We need the rotor shaft of a wheel motor that also drives the first gear stage. Stations in mm from the chassis face, plus to the rear:

- three 27-tooth planets, module 1, 20°, 22.5 from the axle, at -74.3 to -64.3
- a hollow gear, bore 20.6, at -63.7 to -31.1, fitted over the shaft's end afterwards
- lip seal for a 22 shaft, -16 to -11
- 6003 bearing, -9 to 1
- rotor core, 16 bore, with end rings, 1 to 36
- 6001 bearing from 36.5
- brake hub, 10 bore, 46 to 56, with a 3 x 3 x 8 key
- brass magnet holder, 5 bore, from 56; its magnet starts at 59.3 and wants 0.9 clear of steel

Peak torque is 4.4 N m at up to 3,792 rpm; the brake holds 3.6 N m. 2,000 a year.

The planets' centres give a sun of 2 x 22.5 - 27 = 18 teeth. That gear has a root of only 15.5 mm, too small to bore for a stout shaft, so I cut it on the shaft itself. The steel is 16MnCr5: turned, hobbed, carburised, with bearing seats and seal track ground. Each end has a 60° centre hole for this work, 6.7 mm across at the gear and 3.35 mm at the tail, and keeps it. With plain ends the seats couldn't be ground true to one axis after hardening, and nothing would hold the magnet rotor off the stator as it goes in. The smaller hole leaves a flat rim of 0.5 mm on the tail.

The teeth are 11.2 mm long and overlap the planets at both ends. Another 5 mm lets the hob run out into a 15 mm neck. Tips of 20 mm pass through the hollow gear with 0.3 mm all round. At 4.4 N m the neck sees 7 MPa.

From the 22 mm seal track the seats step down to the rear: 17.01, 16.04, 12.01, then just under 10 and 5 mm. Bearings, rotor core, brake hub and magnet holder go on from that end, and the steps at the bearings are their stops. The keyway is 1.8 mm deep. The tail is 2.4 mm long, ending at 58.4, which leaves the 0.9 mm under the magnet.

The model, in CadQuery:

```python
"""Motor shaft."""

from math import acos, cos, degrees, hypot, pi, radians, sin, tan
import cadquery as cq


def polar(r, angle):
    return r * cos(radians(angle)), r * sin(radians(angle))


HEAVY_PRESS = 0.04
SLIP = 0.03
LEAD_IN = 0.5
MODULE, PRESSURE_ANGLE, BACKLASH = 1, 20, 0.03
SUN1_TEETH = 18
STACK = 30
STACK_Z = 3.5
ROTOR_BORE = 16
END_RING_W = 2.5
FRONT_BEARING, REAR_BEARING = (17, 22.8, 35, 10), (12, 17.1, 28, 8)  # 6003 and 6001: bore, inner ring, outside, width
FRONT_BEARING_Z, REAR_BEARING_Z = STACK_Z - END_RING_W - FRONT_BEARING[3], STACK_Z + STACK + END_RING_W + 0.5
SHAFT_SEAL = (22, 32, 5)
NOSE_Z = -16
SUN1_Z, SUN1_W, NECK_D = -75, 11.2, 15
BRAKE_SEAT_D, BRAKE_HUB_Z, BRAKE_HUB_L = 10, 46, 10
KEY_W, KEY_L, KEY_DEPTH = 3, 8, 1.8  # DIN 6885
KEY_Z, HOLDER_Z = BRAKE_HUB_Z + BRAKE_HUB_L / 2, BRAKE_HUB_Z + BRAKE_HUB_L
TAIL_D = 5
TAIL_L = 2.4
GEAR_CENTRE, TAIL_CENTRE = (3.15, 6.7, 5.9), (1.6, 3.35, 2.9)  # centre holes: pilot, mouth, depth


def tip_d(teeth):
    return MODULE * (teeth + 2)


def centre_hole(pilot, mouth, depth, z, way):
    """A 60 degree centre hole that enters an end at z and runs along way, for a profile that starts on the axis."""
    point, cone = pilot / 2 / tan(radians(60)), (mouth - pilot) / 2 / tan(radians(30))
    return [(0, z + way * depth), (pilot, z + way * (depth - point)), (pilot, z + way * cone), (mouth, z)]


FRONT_SEAT_D, REAR_SEAT_D = FRONT_BEARING[0] + 0.01, REAR_BEARING[0] + 0.01  # k6
ROTOR_SEAT_D, SHAFT_END = ROTOR_BORE + HEAVY_PRESS, HOLDER_Z + TAIL_L
MOTOR_SHAFT = [*centre_hole(*GEAR_CENTRE, SUN1_Z, 1), (tip_d(SUN1_TEETH), SUN1_Z, LEAD_IN), (tip_d(SUN1_TEETH), SUN1_Z + SUN1_W), (NECK_D, SUN1_Z + SUN1_W + 5), (NECK_D, NOSE_Z - 8),
               (SHAFT_SEAL[0], NOSE_Z), (SHAFT_SEAL[0], FRONT_BEARING_Z), (FRONT_SEAT_D, FRONT_BEARING_Z), (FRONT_SEAT_D, STACK_Z - END_RING_W - 1),
               (ROTOR_SEAT_D, STACK_Z - END_RING_W), (ROTOR_SEAT_D, REAR_BEARING_Z, 0.3), (REAR_SEAT_D, REAR_BEARING_Z), (REAR_SEAT_D, BRAKE_HUB_Z, 0.3),
               (BRAKE_SEAT_D - SLIP, BRAKE_HUB_Z), (BRAKE_SEAT_D - SLIP, HOLDER_Z, 0.3), (TAIL_D - SLIP, HOLDER_Z), (TAIL_D - SLIP, SHAFT_END, 0.3),
               *centre_hole(*TAIL_CENTRE, SHAFT_END, -1)[::-1]]


def corners(profile):
    """The (radius, z) corners of a profile, with its chamfers."""
    plain, points = [(p[0] / 2, p[1]) for p in profile], []
    for k, (r, z) in enumerate(plain):
        size = profile[k][2] if len(profile[k]) > 2 else 0
        if not size:
            points.append((r, z))
            continue
        for to_r, to_z in (plain[k - 1], plain[(k + 1) % len(plain)]):
            share = size / hypot(to_r - r, to_z - z)
            points.append((r + (to_r - r) * share, z + (to_z - z) * share))
    return points


def gear_outline(teeth, root_d, outer_d, thinning, z=0):
    """Involute teeth between two diameters, the first on +x."""
    pressure = radians(PRESSURE_ANGLE)
    base, root, tip = MODULE * teeth / 2 * cos(pressure), root_d / 2, outer_d / 2

    def half_angle(r):
        roll = acos(min(base / r, 1))
        return degrees((pi / 2 - thinning / MODULE) / teeth + tan(pressure) - pressure - tan(roll) + roll)

    foot = max(base, root)
    middle_r = (foot + tip) / 2
    step = 360 / teeth
    outline = cq.Workplane("XY", origin=(0, 0, z)).moveTo(*polar(root, -half_angle(foot)))
    for middle in (k * step for k in range(teeth)):
        if foot > root:
            outline = outline.lineTo(*polar(foot, middle - half_angle(foot)))
        outline = (
            outline
            .threePointArc(polar(middle_r, middle - half_angle(middle_r)), polar(tip, middle - half_angle(tip)))
            .threePointArc(polar(tip, middle), polar(tip, middle + half_angle(tip)))
            .threePointArc(polar(middle_r, middle + half_angle(middle_r)), polar(foot, middle + half_angle(foot)))
        )
        if foot > root:
            outline = outline.lineTo(*polar(root, middle + half_angle(foot)))
        outline = outline.threePointArc(polar(root, middle + step / 2), polar(root, middle + step - half_angle(foot)))
    return outline.close()


def tooth_gaps(teeth, length, z=0):
    """What the hob takes from a blank."""
    gear = gear_outline(teeth, MODULE * (teeth - 2.5), tip_d(teeth) + 0.1, BACKLASH, z).extrude(length)
    return cq.Workplane("XY", origin=(0, 0, z)).circle(tip_d(teeth) / 2 + 1).extrude(length).cut(gear)


key = (
    cq.Workplane("YZ", origin=(BRAKE_SEAT_D / 2 - KEY_DEPTH, 0, KEY_Z))
    .slot2D(KEY_L, KEY_W, 90)
    .extrude(KEY_W)
)

result = (
    cq.Workplane("XZ")
    .polyline(corners(MOTOR_SHAFT))
    .close()
    .revolve(360, (0, 0, 0), (0, 1, 0))
    .cut(tooth_gaps(SUN1_TEETH, SUN1_W + 5, SUN1_Z))
    .cut(key)
)
```
